A removable cover carries the whole mechanism of a vacuum valve and closes its body. It bolts to a flange of 100 × 48 mm with 16 M4 threads at (±7.5, ±19.5), (±29, ±19.5), (±43, ±19.5) and (±45.5, ±9.5) mm from the centre; the flange holds the O-ring, on a path 81.4 × 28 mm, in a groove 2.7 mm wide. From the middle of each of the flange's short edges a slot 2.5 mm wide and 0.5 mm deep runs into this groove. At (−16, 0) a stem tube enters from the air side and is welded at the vacuum face: 29 mm outside, with a nose 20 mm in diameter and 4 mm long that ends flush with the vacuum face. At (−32.5, 0) on the vacuum face stands a link anchor with a tenon 6 × 4 mm, 1.8 mm long; it can pull 670 N outward and 830 N sideways, 10 mm above the face. A pilot valve is held from the air side by two M3 screws at (21, 5) and (35, −5). Helium must reach the O-ring for leak tests. Make 400 a year.

The cover needs a flat sealing face, accurate seats and blind threads, so it is milled from stainless 304, 100 × 48 × 10 mm with 3 mm corners.

Ten millimetres gives depth for everything that enters from the air side. The tube sits in a 29.1 mm counterbore, 6 mm deep, with its nose in a 20.1 mm hole through the remaining 4 mm. The M3 holes are 7 mm deep and leave 3 mm of metal, so they make no leak path.

The anchor's mortise is 2 mm deep and 4.1 mm wide. It locates the tenon, while welds along the anchor's two flat sides carry the load. Its round ends extend past the tenon and vent the pocket. Screw holes are 4.5 mm. A slot at each short edge, 2.5 mm wide and 0.5 mm deep, lets helium in towards the O-ring. It ends 3 mm short of the groove, clear of the sealing face; the flange's slot, which it faces, leads the helium on to the O-ring.

The part in FreeCAD (millimetres):

```python
"""Bonnet plate."""

import FreeCAD as App
import Part
from FreeCAD import Vector

FLANGE_W, FLANGE_H, FLANGE_T, FLANGE_R = 100, 48, 10, 3
BOLTS = [(s * y, t * z) for y, z in ((7.5, 19.5), (29, 19.5), (43, 19.5), (45.5, 9.5)) for s in (-1, 1) for t in (-1, 1)]
BOLT_HOLE = 4.5
SCREW_D = 3
SCREW_CORE = 2.5
SNIFF_W, SNIFF_L, SNIFF_DEPTH = 2.5, 10, 0.5  # leak-check slots
MID_Z = 43
LINK_T = 4
PLAY = 0.1
STEM_Y = -16
ANCHOR, ANCHOR_W, TENON_W, TENON_L = Vector(10, -31, MID_Z), 9, 6, 2
TENON_Y = ANCHOR.y - (ANCHOR_W - TENON_W) / 2
TUBE_D = 29
NOSE_D = 20
NOSE_L = 4
PILOT_Y = 28
PILOT_SCREWS, PILOT_TAP = [(-7, -5), (7, 5)], 6
PILOT_HOLES = [(PILOT_Y + y, -z) for y, z in PILOT_SCREWS]


def slot(x, centres, width, depth):
    """Slot along x, centred on (x, 0), from the top face down."""
    a, b, r = x - centres / 2, x + centres / 2, width / 2
    outline = Part.Wire([
        Part.LineSegment(Vector(a, -r, 0), Vector(b, -r, 0)).toShape(),
        Part.Arc(Vector(b, -r, 0), Vector(b + r, 0, 0), Vector(b, r, 0)).toShape(),
        Part.LineSegment(Vector(b, r, 0), Vector(a, r, 0)).toShape(),
        Part.Arc(Vector(a, r, 0), Vector(a - r, 0, 0), Vector(a, -r, 0)).toShape(),
    ])
    return Part.Face(outline).extrude(Vector(0, 0, -depth))


plate = Part.makeBox(FLANGE_W, FLANGE_H, FLANGE_T, Vector(-FLANGE_W / 2, -FLANGE_H / 2, -FLANGE_T))
plate = plate.makeFillet(FLANGE_R, [e for e in plate.Edges if abs(e.BoundBox.ZLength - FLANGE_T) < 0.01])

stem = Vector(STEM_Y, 0, -FLANGE_T)
plate = plate.cut(Part.makeCylinder((TUBE_D + PLAY) / 2, FLANGE_T - NOSE_L, stem))
plate = plate.cut(Part.makeCylinder((NOSE_D + PLAY) / 2, FLANGE_T, stem))

for x in (-FLANGE_W / 2, FLANGE_W / 2):
    plate = plate.cut(slot(x, SNIFF_L - SNIFF_W, SNIFF_W, SNIFF_DEPTH))

# the anchor's mortise; its round ends stay open and vent it
plate = plate.cut(slot(TENON_Y, TENON_W, LINK_T + PLAY, TENON_L))

for x, y in BOLTS:
    plate = plate.cut(Part.makeCylinder(BOLT_HOLE / 2, FLANGE_T, Vector(x, y, -FLANGE_T)))

for x, y in PILOT_HOLES:  # blind, from the air side
    plate = plate.cut(Part.makeCylinder(SCREW_D / 2, PILOT_TAP, Vector(x, y, -FLANGE_T)))
    plate = plate.cut(Part.makeCylinder(SCREW_CORE / 2, PILOT_TAP + 1, Vector(x, y, -FLANGE_T)))

result = plate.removeSplitter()
Part.show(result)
```
